We need the left-hand blade that carries a drop-down oven door, 4,000 a year; we need 4,000 right-hand ones too, with as little extra tooling as possible. Datum: the door's pivot and the blade's outer face, door lying open.

It turns on a 5 mm pivot pin. A second 5 mm pin, 56 mm out and 6 mm up, takes the arm that holds the door. Fixed plate outside and arm inside each run 0.3 mm away. The door's sheet lies 14.2 mm up and is held by M4 screws 156 and 285 mm out, 8.5 mm inward. The blade enters the door through a 22 mm wide opening.

Each blade bears 110 N at 196 mm and 38 N at 210 mm.

On the right, the shut door must also press a lamp switch. Its button, 9 wide and 8 high, is centred 42 mm above the pivot and 4.7 mm inward, with its face 64.5 mm behind the pivot. It switches at 1.5 mm and bottoms at 5.

Bending is worst at the arm's pin: 110 x 140 + 38 x 154 = 21,300 N mm. In 2 mm S355 a blade 30.5 mm deep there sees about 88 MPa, hole included, so thin plate is enough and fits the narrow gap.

It is cut by laser, bent on the brake, drilled and tapped in a jig, and zinc plated. A flange 14 mm wide, from 134 to 300 mm out, turns inward at the height of the door's sheet. The door lies on it, and two M4 threads are tapped in it. The bend has an inside radius of 3 mm and a relief at its end.

A horn rises 68 mm from the pivot. With the door shut it points backwards and presses the button about 3.7 mm, past the switching point and short of the end. It is set 4 degrees inward, which moves its tip some 3.4 mm: clear of the plate's edge and onto the button's middle. The right-hand blade is the same blank bent the other way, so the left one keeps the horn too.

The model, in FreeCAD:

```python
"""Hinge blade."""

import FreeCAD as App
import Part
from FreeCAD import Vector

SHEET = 0.8
LINK = 2
PIVOT = (0, -26, 82)
FACE = 15
BLADE_L = 300
BLADE_FLANGE, BLADE_FLANGE_Y, BLADE_TAP, BLADE_SCREW_Y = 14, -134, 8.5, (-156, -285)
BLADE_R, BLADE_RELIEF = 1.5 * LINK, 7  # inside radius of its bend, and the floor of the bend's relief
HORN_ROOT, HORN_SET = 20, 4  # the horn is set inward, to pass the plate's edge and meet the middle of the switch
O = PIVOT[1:]
B = (-82, 88)
EYE = 5.2


def fillet_at(shape, point, radius):
    """Round the edge whose middle is nearest to point."""
    edge = min(shape.Edges, key=lambda e: e.CenterOfMass.distanceToPoint(point))
    return shape.makeFillet(radius, [edge])


def link(corners, eyes, origin):
    """A flat link from x = 0 to LINK, its corners (u, v, radius) measured from the eye at origin."""
    points = [Vector(0, u, v) for u, v, radius in corners]
    flat = Part.Face(Part.makePolygon(points + points[:1])).extrude(Vector(LINK, 0, 0))
    for u, v, radius in corners:
        flat = fillet_at(flat, Vector(LINK / 2, u, v), radius)
    for p in eyes:
        centre = Vector(0, p[0] - origin[0], p[1] - origin[1])
        flat = flat.cut(Part.makeCylinder(EYE / 2, LINK, centre, Vector(1, 0, 0)))
    return flat


top = FACE - SHEET
bend = Vector(LINK + BLADE_R, 0, HORN_ROOT)

flat = link([(7.5, -8, 7), (7.5, 8, 7), (-14, 12, 3), (-15, 41, 2), (-24, 41, 2), (-22, 47, 1), (-30, 52, 8), (-36, 68, 3), (-43, 68, 3), (-42, 14, 3),
             (BLADE_FLANGE_Y + 5, 14, 2), (BLADE_FLANGE_Y + 5, BLADE_RELIEF, 2.5), (-BLADE_L, BLADE_RELIEF, 1), (-BLADE_L, -2, 3), (-170, -16.5, 20), (-24, -16.5, 10)], [O, B], O)

# The horn is parted from the blade at its root, and set inward by a short bend
above = Part.makeBox(100, 3 * BLADE_L, 100, Vector(-50, -1.5 * BLADE_L, HORN_ROOT))
horn = flat.common(above)
horn.rotate(bend, Vector(0, 1, 0), HORN_SET)
blade = flat.cut(above)
parting = max(blade.Faces, key=lambda f: f.CenterOfMass.z)
root = parting.revolve(bend, Vector(0, 1, 0), HORN_SET)

# The flange, bent from the top of the blade
section = [
    Vector(x, BLADE_FLANGE_Y, z)
    for x, z in [(BLADE_FLANGE, top), (0, top), (0, 0), (LINK, 0), (LINK, top - LINK), (BLADE_FLANGE, top - LINK)]
]
flange_l = BLADE_L + BLADE_FLANGE_Y
flange = Part.Face(Part.makePolygon(section + section[:1])).extrude(Vector(0, -flange_l, 0))
middle = BLADE_FLANGE_Y - flange_l / 2
flange = fillet_at(flange, Vector(0, middle, top), LINK + BLADE_R)
flange = fillet_at(flange, Vector(LINK, middle, top - LINK), BLADE_R)

blade = blade.multiFuse([root, horn, flange]).removeSplitter()
blade = fillet_at(blade, Vector(LINK / 2, BLADE_FLANGE_Y, BLADE_RELIEF), 2)

taps = [Part.makeCylinder(4 / 2, FACE, Vector(BLADE_TAP, y, 0)) for y in BLADE_SCREW_Y]  # M4

result = blade.cut(taps)
Part.show(result)
```
